The camera of a sewer crawler tilts 135 degrees each way in this gas-tight housing, between fork arms 54 mm apart; 60 are needed a year. From the tilt axis, the fork's floor is 60 mm back, with 6.5 mm radii where it meets the arms, and a 3 mm stop pin stands 49 mm back, 4 mm proud of the lower arm, and must catch the housing just past its range. Two 10 mm shafts enter from above and below to 17.5 mm from the centre, with flats toward the right at 22.2 mm that carry 0.45 N m; the lower one is hollow for the wires, and its 6.6 mm tip goes 3 mm deeper through a 6.5 x 1.5 O-ring. In front come a 48 mm window on a 42 x 2 O-ring and its 7 mm thick frame, with 11 mm square corner lugs reaching 15.7 mm back and M3 screws at (±24.5, ±21); inside, a 40 mm camera holder with two M2 screws at ±16.8 mm, a camera reaching 32 mm in from the front, and cable loops 28 mm across behind it.

A sealed box with true shaft bores is milled from one block of 6061, so only the front and the wire entry need O-rings. Black anodising keeps stray light off the lens.

At 53 mm high it leaves 0.5 mm to each arm. It is 60 mm wide and reaches 40 mm forward, so with the frame its front corners sweep 55.8 mm and clear the fork's floor, but only just: at the housing's top and bottom faces the floor's radii leave 56.0 mm. The rear corners are bevelled by 12 mm and sweep 45.7 mm. Left square they would sweep 51.6 mm and hit the stop pin early. At about 140 degrees the pin meets the frame, whose lugs lie flush in recesses at the pod's front corners.

The cavity is 38 x 28 mm and 70 mm deep, which leaves 12.5 mm above and below for the shaft bores. The upper bore is blind, so it can't leak. The lower has a short cone that leads the O-ring into its 9 mm seat. M3 set screws from the right press on the shafts' flats.

The part in OpenSCAD (millimetres):

```openscad
// Pod.

$fn = 96;
eps = 0.01;

LEAD = 0.4;  // lead-in of bores and seats
PITCH = [[1.6, 0.35], [2, 0.4], [2.5, 0.45], [3, 0.5], [4, 0.7], [5, 0.8], [6, 1], [8, 1.25]];
CLEARANCE = [[1.6, 1.8], [2, 2.4], [2.5, 2.9], [3, 3.4], [4, 4.5], [5, 5.5], [6, 6.6]];
GROOVE_W = 2.7;
BOARD_T = 1.6;
SIDES = [-1, 1];
TRUNNION_D = 10;
TRUNNION_Z = 17.5;
TRUNNION_SCREW_Z = 22.2;
SET_SCREW_WAY = 16;
TIP_HOLE = 7;
TIP_SEAT_D = 9;
TIP_SEAT_L = 2;
TIP_LEAD = 1.5;  // a cone of 18 degrees a side leads the O-ring of the hollow shaft's tip from the shaft's bore into its seat
POD_FRONT = -40;
POD_REAR = 42;
POD_W = 60;
POD_H = 53;
POD_CHAMFER = 12;
LUG_L = 16;
LUG = 11;
POD_SCREWS = [24.5, 21];
POD_GRIP = 19.5;
WINDOW_SEAL_D = 42;
WINDOW_GROOVE = [WINDOW_SEAL_D - 0.4, WINDOW_SEAL_D - 0.4 + 2 * GROOVE_W];
WINDOW_GROOVE_DEPTH = 1.45;  // its 2 mm O-ring stays squeezed behind a window that is 0.1 thin
HOLDER_D = 40;
HOLDER_DEPTH = 10;
HOLDER_T = 3;
HOLDER_SCREW_R = 16.8;
POD_ROOM = [38, 28];
POD_ROOM_END = 30;

// Turns z to the front, x to the pod's y.
module forward(x, y = 0, z = 0) {
    translate([x, y, z]) rotate([-90, 0, 90]) children();
}

module flip() {
    rotate([180, 0, 0]) children();
}

module bezel_screws() {
    for (s = SIDES, t = SIDES)
        forward(POD_FRONT + LUG_L - POD_GRIP, s * POD_SCREWS[0], t * POD_SCREWS[1]) children();
}

module holder_screws() {
    forward(POD_FRONT + HOLDER_DEPTH)  // floor of the camera holder's seat, from the tilt axis
        for (s = SIDES)
            translate([0, s * HOLDER_SCREW_R, HOLDER_T + BOARD_T]) children();
}

module trunnion_screws() {
    for (s = SIDES)
        translate([0, POD_W / 2, s * TRUNNION_SCREW_Z]) rotate([-90, 0, 0]) children();
}

// A round cutter about z, through corners [diameter, z] from its open top down.
module cut_round(corners) {
    first = corners[0];
    last = corners[len(corners) - 1];
    rotate_extrude()
        polygon(concat(
            [[0, first[1] + eps], [first[0] / 2, first[1] + eps]],
            [for (c = corners) [c[0] / 2, c[1]]],
            last[0] > 0 ? [[0, last[1]]] : []
        ));
}

module drilled(d, top, bottom) {
    cut_round([[d, top], [d, bottom]]);
}

module blind(d, depth) {
    cut_round([[d, 0], [d, -depth], [0, -depth - 0.3 * d]]);
}

// A flat-bottomed bore with a lead-in.
module seat(d, depth, lead = LEAD, top = 0) {
    cut_round([[d + 2 * lead, top], [d, top - lead], [d, top - depth]]);
}

// A blind thread that starts so far below the screw's head; the drill goes 2.5 pitches on.
module tapped(m, depth, below = 0) {
    pitch = lookup(m, PITCH);
    core = m - pitch;
    end = -below - depth;
    floor_z = end - 2.5 * pitch;
    cut_round([[m, -below], [m, end], [core, end], [core, floor_z], [0, floor_z - 0.3 * core]]);
}

module rounded(size, radius, grow = 0) {
    offset(r = radius + grow)
        square([size[0] - 2 * radius, size[1] - 2 * radius], center = true);
}

// Sinks a sketch into the face that looks along z.
module pocket(depth) {
    translate([0, 0, -depth]) linear_extrude(depth + eps) children();
}

// The four corners where the bezel grips the pod, seen from the front.
module lugs(grow = 0) {
    y = POD_W / 2 - LUG;
    z = POD_H / 2 - LUG;
    for (s = SIDES, t = SIDES)
        translate([s * (y + 10), t * (z + 10)]) rounded([20, 20], 3.3, grow);
}

module pod_room() {
    rounded(POD_ROOM, POD_ROOM[1] / 2 - 0.5);
}

module pod_outline() {
    polygon([
        [POD_FRONT, -POD_W / 2],
        [POD_REAR - POD_CHAMFER, -POD_W / 2],
        [POD_REAR, -POD_W / 2 + POD_CHAMFER],
        [POD_REAR, POD_W / 2 - POD_CHAMFER],
        [POD_REAR - POD_CHAMFER, POD_W / 2],
        [POD_FRONT, POD_W / 2]
    ]);
}

module window_groove() {
    rotate_extrude()
        translate([WINDOW_GROOVE[0] / 2, -WINDOW_GROOVE_DEPTH])
            square([(WINDOW_GROOVE[1] - WINDOW_GROOVE[0]) / 2, WINDOW_GROOVE_DEPTH + eps]);
}

module pod() {
    difference() {
        linear_extrude(POD_H, center = true) pod_outline();

        forward(POD_FRONT) {
            pocket(LUG_L) lugs(0.1);
            seat(HOLDER_D, HOLDER_DEPTH, 0.3);
            pocket(POD_ROOM_END - POD_FRONT) pod_room();
            window_groove();
        }
        bezel_screws() tapped(3, 6.5, POD_GRIP);
        holder_screws() tapped(2, 4.5, HOLDER_T + BOARD_T);

        translate([0, 0, POD_H / 2]) seat(TRUNNION_D, POD_H / 2 - TRUNNION_Z);
        flip() {
            seat(TRUNNION_D, POD_H / 2 - TRUNNION_Z - TIP_LEAD, top = POD_H / 2);
            cut_round([
                [TRUNNION_D, TRUNNION_Z + TIP_LEAD],
                [TIP_SEAT_D, TRUNNION_Z],
                [TIP_SEAT_D, TRUNNION_Z - TIP_SEAT_L],
                [TIP_HOLE, TRUNNION_Z - TIP_SEAT_L],
                [TIP_HOLE, 0]
            ]);
        }
        trunnion_screws() {
            blind(lookup(3, CLEARANCE), SET_SCREW_WAY);
            drilled(3, 0, -POD_W / 2);
        }
    }
}

pod();
```
